- Last-resort end stop at the elbow of a robot arm. It is used once, if the control fails, and then replaced by the customer.
- It stands on a flat lug of the elbow casting, with one M6 thread, 11 deep, in the middle. A flat steel-hard block on the neighbouring link strikes its free end squarely, 125 mm from the joint's axis.
- Must stand the drive's peak torque of 1,000 N m without lasting damage.
- Must absorb 200 J in an overrun, and never load the aluminium lug beyond 30 kN.
- Room: 28 mm across; the lug can be placed up to 30 mm from the block.
- Oil mist and dust, 5 to 40 °C.
- Each arm needs two; 600 a year plus spares.

200 J in a room 28 mm across and 30 long is 11 J/cm³, too much for rubber, and a spring would throw the arm back. A thin steel tube that folds up takes the energy at a nearly even force.

It is turned from normalised S235 bar, which folds without cracking, and zinc plated. The tube is 25 mm across and 22 long, with a 1.5 mm wall. I estimate that it folds at 21 kN, so the 200 J crush it by about 10 mm, of the 19 above its floor. This has to be tested.

A groove 0.45 deep, 8 mm from the free end, starts the first fold. The drive's peak is 1,000 / 0.125 = 8 kN. On the 76 mm² left under the groove that gives 105 MPa, well below yield. The free end is weaker: its 0.5 chamfers, inside and out, leave a face only 0.5 wide. On those 37 mm² the 8 kN give 217 MPa, just under the 225 of S235 bar this thick, with nothing to spare for an uneven strike. Both chamfers must be reduced to 0.2 before it is made; the face then has 81 mm² and bears 99 MPa.

A 3 mm floor takes the M6 screw, whose head lies inside the tube.

The part in build123d (millimetres):

```python
"""Short crush buffer."""

import math
from collections import namedtuple
from build123d import *

LEAD_IN = 0.5
EDGE_BREAK = 0.4
SEAL_RAMP = 2
SEAL_RAMP_ANGLE = 30
PITCH = {3: 0.5, 4: 0.7, 5: 0.8, 6: 1, 8: 1.25, 10: 1.5, 12: 1.75, 14: 2}
CLEAR = {3: 3.4, 4: 4.5, 5: 5.5, 6: 6.6, 8: 9, 10: 11, 12: 13, 14: 15.5, 16: 18}
PLUG_D, SMALL_PLUG_D = 12, 8
GREASE_PLUG = {PLUG_D: (1.5, 10), SMALL_PLUG_D: (1, 8)}  # DIN 906: pitch, length
Buffer = namedtuple("Buffer", "wall length")
SHORT_BUFFER = Buffer(1.5, 22)
BUFFER_D, BUFFER_FLOOR, BUFFER_NOTCH = 25, 3, (0.3, 8, 3.15)  # the notch: its share of the wall, its distance from the tip, its width
TRACK_RAMP = 0.8
X, Y, Z = Vector(1, 0, 0), Vector(0, 1, 0), Vector(0, 0, 1)
WAYS = {"X": X, "Y": Y, "Z": Z}
CENTRE = [(0, 0)]
CUT = Mode.SUBTRACT


def grid(size, about=(0, 0)):
    return [(about[0] + i * size[0] / 2, about[1] + j * size[1] / 2) for i, j in ((-1, -1), (1, -1), (1, 1), (-1, 1))]


def spot(axis, at, level):
    """The point at this level along the axis; at gives its other two coordinates."""
    point = list(at)
    point.insert("XYZ".index(axis), level)
    return Vector(*point)


def across(axis, level):
    return {"X": Plane.YZ.offset(level), "Y": Plane.XZ.offset(-level), "Z": Plane.XY.offset(level)}[axis]


def rod(axis, d, start, end, at=CENTRE, mode=Mode.ADD, draft=0.0):
    """Round bosses or holes along an axis; with draft they narrow toward their end."""
    length, up = abs(end - start), (Align.CENTER, Align.CENTER, Align.MIN)
    with Locations(*[Plane(spot(axis, p, start), z_dir=WAYS[axis] * (end - start)) for p in at]):
        if draft:
            Cone(d / 2, d / 2 - length * math.tan(math.radians(draft)), length, align=up, mode=mode)
        else:
            Cylinder(d / 2, length, align=up, mode=mode)


def pad(axis, start, end, sketch, mode=Mode.ADD, draft=0.0):
    """Extrudes a sketch along an axis, from one level to another."""
    way = WAYS[axis] * math.copysign(1, end - start)
    faces = [face if face.normal_at().dot(way) > 0 else -face for face in (across(axis, start) * sketch).faces()]
    return extrude(faces, amount=abs(end - start), dir=way, taper=draft, mode=mode)


def rounded(size, r, at=CENTRE):
    with BuildSketch() as sketch:
        with Locations(*at):
            RectangleRounded(*size, r)
    return sketch.sketch


def outline(points, r=0):
    with BuildSketch() as sketch:
        Polygon(*points, align=None)
        if r:
            fillet(sketch.vertices(), r)
    return sketch.sketch


Feature = namedtuple("Feature", "name kind axis size top floor at through sunk", defaults=(CENTRE, False, 0))


def machine(features):
    for f in features:
        down = math.copysign(1, f.floor - f.top)
        if f.kind == "pocket":
            a, b, r = f.size
            pad(f.axis, f.top, f.floor, rounded((a, b), min(r, min(a, b) / 2 - 0.001), f.at), CUT)
        elif f.kind == "port":
            pitch, length = GREASE_PLUG[f.size]
            rod(f.axis, f.size, f.top, f.top + down * (length + 4), f.at, CUT)
            rod(f.axis, f.size - pitch, f.top, f.floor, f.at, CUT)
        else:
            rod(f.axis, f.size, f.top, f.floor, f.at, CUT)
        if f.kind == "tap" and not f.through:
            rod(f.axis, tap_drill(f.size), f.floor, f.floor + down * 2 * PITCH[f.size], f.at, CUT)
        if f.kind == "seat":
            rod(f.axis, f.size + 2 * LEAD_IN, f.top, f.top + down * 2 * LEAD_IN, f.at, CUT, draft=45)
        if f.kind == "sealed seat":
            mouth = f.size + 2 * SEAL_RAMP * math.tan(math.radians(SEAL_RAMP_ANGLE))
            rod(f.axis, mouth, f.top, f.top + down * 2 * SEAL_RAMP, f.at, CUT, draft=SEAL_RAMP_ANGLE)
        for level, inward in ((f.top, down), (f.floor, -down))[:f.sunk]:
            rod(f.axis, f.size + 2 * EDGE_BREAK, level, level + inward * 2 * EDGE_BREAK, f.at, CUT, draft=45)


def tap_drill(d):
    return round(d - PITCH[d] + 0.01, 1)


Turned = namedtuple("Turned", "outside bore grooves", defaults=((), ()))
Track = namedtuple("Track", "d length")  # a step that a lip seal runs on, and climbs by a ramp


def stepped(steps, side):
    """Radius and height along the outside (side 1) or the bore (-1), with a lead-in on each edge that stands out."""
    points, z = [], 0
    for k, (d, length) in enumerate(steps):
        for j, level, way in ((k - 1, z, 1), (k + 1, z + length, -1)):
            rise = side * (d - steps[j][0]) / 2 if 0 <= j < len(steps) else math.inf
            lead = 0 if not d or rise < 0.9 or length < 1.4 else LEAD_IN if min(rise, length) >= 2.5 else 0.3
            run = drop = lead
            if isinstance(steps[k], Track):
                drop = TRACK_RAMP + (d - round(d)) / 2
                run = drop / math.tan(math.radians(SEAL_RAMP_ANGLE))
            corner = [(d / 2 - side * drop, level), (d / 2, level + way * run)] if lead else [(d / 2, level)]
            points += corner[::way]
        z += length
    return points


def turn(shape):
    length = sum(step[1] for step in shape.outside)
    for steps, side, mode in ((shape.outside, 1, Mode.ADD), (shape.bore, -1, CUT)):
        run = []
        for point in [(0, 0), *stepped(steps, side), (0, length)]:
            run.append(point)
            if point[0] == 0:
                if len(run) > 2:
                    revolve(Plane.XZ * outline(run), Axis.Z, mode=mode)
                run = [point]
    for d, z, width in shape.grooves:
        revolve(Plane.XZ * outline(grid((10, width), (d / 2 + 5, z))), Axis.Z, mode=CUT)


BUFFER_HOLE = Feature("screw hole", "drill", "Z", CLEAR[6], 0, BUFFER_FLOOR, CENTRE, True)


def buffer_shape(size):
    share, back, width = BUFFER_NOTCH
    return Turned([(BUFFER_D, size.length)], [(0, BUFFER_FLOOR), (BUFFER_D - 2 * size.wall, size.length - BUFFER_FLOOR)],
                  [(BUFFER_D - 2 * share * size.wall, size.length - back, width)])


shape = buffer_shape(SHORT_BUFFER)
features = [BUFFER_HOLE]

with BuildPart() as piece:
    turn(shape)
    machine(features)

result = piece.part
```
